The rear wheel of a robotic mower swivels on this upright stem and drops with it when the mower is lifted. Datum: the top of the wheel's fork.

Below the datum the stem sits 17 mm deep in a 7.74 mm bore of the fork. Above it run two plastic bushes, 8 mm in bore, which close a little when pressed in and damp. The lower one's flange starts 2 mm up and must rest on the stem. The upper one's flange ends 31 mm up. The stem must be able to drop 6 mm and no more, and still come out for service. A magnet, 5 × 2 mm, has to sit at the very top, 41 mm up.

An edge can pull with 67 N at the wheel's axle, 55 mm below the datum. Water gets in. We need 60,000 a year.

At this number a stainless pin is headed, not turned; only the clip's groove, which heading cannot form, is cut afterwards. The collar, 12 mm across and 2 mm thick, is upset from the wire and does two jobs: it stops the stem in the fork and carries the lower bush.

The shank is 7.8 mm, not 8, because the bushes close when pressed in and wet, and a stem that sticks would not drop. The edge load bends it most in the lower bush, about 60 mm above the axle: 67 × 60 = 4.0 Nm, or 86 MPa on 7.8 mm, which 304 carries.

Above the upper bush the end steps down to 7.4 mm, with a 6 mm groove for a retaining clip. The groove starts 37 mm above the fork, 6 mm over the bush's flange, and so sets the drop. A pocket 2 mm deep in the end face takes the magnet.

The part in build123d (millimetres):

```python
"""Caster stem. z is the height above the ground; the datum, the top of the fork, is at z = 90."""

import math
from build123d import *

CASTER_DROP = 6
FORK_Z = 73
FORK_TOP = 90
STEM_D = 7.8
STEM_COLLAR = 2
STEM_TOP = 131
KINGPOST = (FORK_TOP + STEM_COLLAR + 1, 120)
STEM_CLIP = (6, 12, 0.7)
CLIP_Z = KINGPOST[1] + 1 + CASTER_DROP


def outline(corners):
    """A closed wire through corners (x, y, z, radius)."""
    points, turns = [Vector(c[:3]) for c in corners], []
    for k, p in enumerate(points):
        a, b, r = (points[k - 1] - p).normalized(), (points[(k + 1) % len(points)] - p).normalized(), corners[k][3]
        half = math.acos(max(a.dot(b), -1)) / 2
        turns.append((p + a * (r / math.tan(half)), p + (a + b).normalized() * (r / math.sin(half) - r), p + b * (r / math.tan(half))) if r else (p,))
    edges = []
    for turn, following in zip(turns, turns[1:] + turns[:1]):
        edges += [Edge.make_three_point_arc(*turn)] if len(turn) > 1 else []
        edges.append(Edge.make_line(turn[-1], following[0]))
    return Wire(edges)


def turned(profile, x=0.0, y=0.0, on=Plane.XY):
    """A solid of revolution from its section (r, z) or (r, z, radius)."""
    section = outline([(*on.from_local_coords((x + p[0], y, p[1])), p[2] if len(p) > 2 else 0) for p in profile])
    return Solid.revolve(Face(section), 360, Axis(on.from_local_coords((x, y, 0)), on.z_dir))


def clip_groove(r, z, clip):
    groove, _, t = clip
    return [(r, z), (groove / 2, z), (groove / 2, z + t + 0.05), (r, z + t + 0.05)]


def stem_profile(groove):
    r, end = STEM_D / 2, 3.7
    neck = clip_groove(end, CLIP_Z, STEM_CLIP) if groove else []
    return [(0, FORK_Z), (r - 0.5, FORK_Z), (r, FORK_Z + 0.8), (r, FORK_TOP), (6, FORK_TOP), (6, FORK_TOP + STEM_COLLAR), (r, FORK_TOP + STEM_COLLAR),
            (r, CLIP_Z - 1), (end, CLIP_Z - 0.6), *neck, (end, STEM_TOP - 0.4), (end - 0.3, STEM_TOP), (2.58, STEM_TOP), (2.58, STEM_TOP - 2), (0, STEM_TOP - 2)]


with BuildPart() as stem:
    add(turned(stem_profile(True)))

result = stem.part
```
